A feed roller's motor hangs on an upright tube, 50 mm outside. A link holds the motor square, gripped between two equal lugs on that tube. Design the lug; the yearly need is 480.

With the tube's axis as zero, x backward and y outward, the link's 30 mm pin stands at (38, -50). The link is 25 mm thick with 1 mm of play on each side. It pulls with up to 50 kN, half on each lug.

The motor's upright mounting plate has its rear face at x -25 and reaches from y -20 outward. The tube is welded to it, and the lug can be too. The motor's flange lies behind that plate from y 31 outward, up to x -7. Above the upper lug an arm sweeps past; allowing for the pin's end, 17 mm of height is left for the lug.

The pull acts off the tube's axis and tries to twist the lug round the tube. So the lug is welded in two places: it hooks round the back of the tube, and its heel butts against the motor's mounting plate.

It is laser-cut from 15 mm wear steel, inside the 17 mm allowed. At the pin, 25 kN gives 25,000 / (30 x 15) = 56 MPa of pressure. The 26 mm radius leaves 11 mm on each side of the hole, or 76 MPa in tension.

Round the tube the ring has a 36 mm radius. It is cut off at y 20, and ahead of the axis only the part below y -14 remains, so nothing reaches the motor's flange. The heel stops 0.15 mm short of the plate for the weld. It is 12 mm wide, but the plate ends at y -20 and backs only 6 mm of it, so the weld round the tube must be able to take the whole twist. At full pull the link's line passes 46 mm from the axis: 25 kN x 46 mm = 1.15 kN m, or 46 kN at the tube's surface. The lug holds 87 mm of the tube's girth; welded above and below with a 4 mm throat, that is 696 mm2, and 66 MPa from the twist. The pull itself adds at most 36 MPa, which such a weld bears. The pin holes of both lugs are reamed together after welding.

The part in CadQuery (millimetres):

```python
"""Carrier lug. It wraps the carrier's tube, and its heel is welded to the carrier plate."""

import math
import cadquery as cq

GAP = 0.15  # fit-up of a welded joint
CARRIER_PIVOT = (-65, 305)
DECK_T = 15
LUG_T = 20
HEAVY_PIN = 30
CARRIER_TUBE_D = 50
STEER_OFFSET = (38, -50)
STEER_END = 26
CARRIER_RING = 36
CARRIER_HOOK = (-14, 20)
CARRIER_X = -110


def polar(radius, angle, about=(0, 0)):
    return about[0] + radius * math.cos(math.radians(angle)), about[1] + radius * math.sin(math.radians(angle))


def bearing(a, b):
    return math.degrees(math.atan2(b[1] - a[1], b[0] - a[0]))


plate = CARRIER_X + LUG_T - CARRIER_PIVOT[0]
along = bearing((0, 0), STEER_OFFSET)
spread = math.degrees(math.acos((CARRIER_RING - STEER_END) / math.hypot(*STEER_OFFSET)))

lug = (
    cq.Workplane("XY")
    .moveTo(*polar(CARRIER_RING, along + spread))
    .threePointArc(polar(CARRIER_RING, along + 180), polar(CARRIER_RING, along - spread))
    .lineTo(*polar(STEER_END, along - spread, STEER_OFFSET))
    .threePointArc(polar(STEER_END, along, STEER_OFFSET), polar(STEER_END, along + spread, STEER_OFFSET))
    .close()
    .extrude(DECK_T)
)

lug = lug.cut(
    cq.Workplane("XY")
    .box(CARRIER_RING, 4 * CARRIER_RING, DECK_T, centered=(False, True, False))
    .translate((plate + GAP - CARRIER_RING, 0, 0))
)
for x, y in zip((0, CARRIER_RING), CARRIER_HOOK):
    lug = lug.cut(
        cq.Workplane("XY")
        .box(2 * CARRIER_RING, 2 * CARRIER_RING, DECK_T, centered=False)
        .translate((x - 2 * CARRIER_RING, y, 0))
    )

lug = lug.cut(cq.Workplane("XY").circle(CARRIER_TUBE_D / 2 + GAP).extrude(DECK_T))
lug = lug.cut(cq.Workplane("XY").center(*STEER_OFFSET).circle(HEAVY_PIN / 2).extrude(DECK_T))

result = lug
```
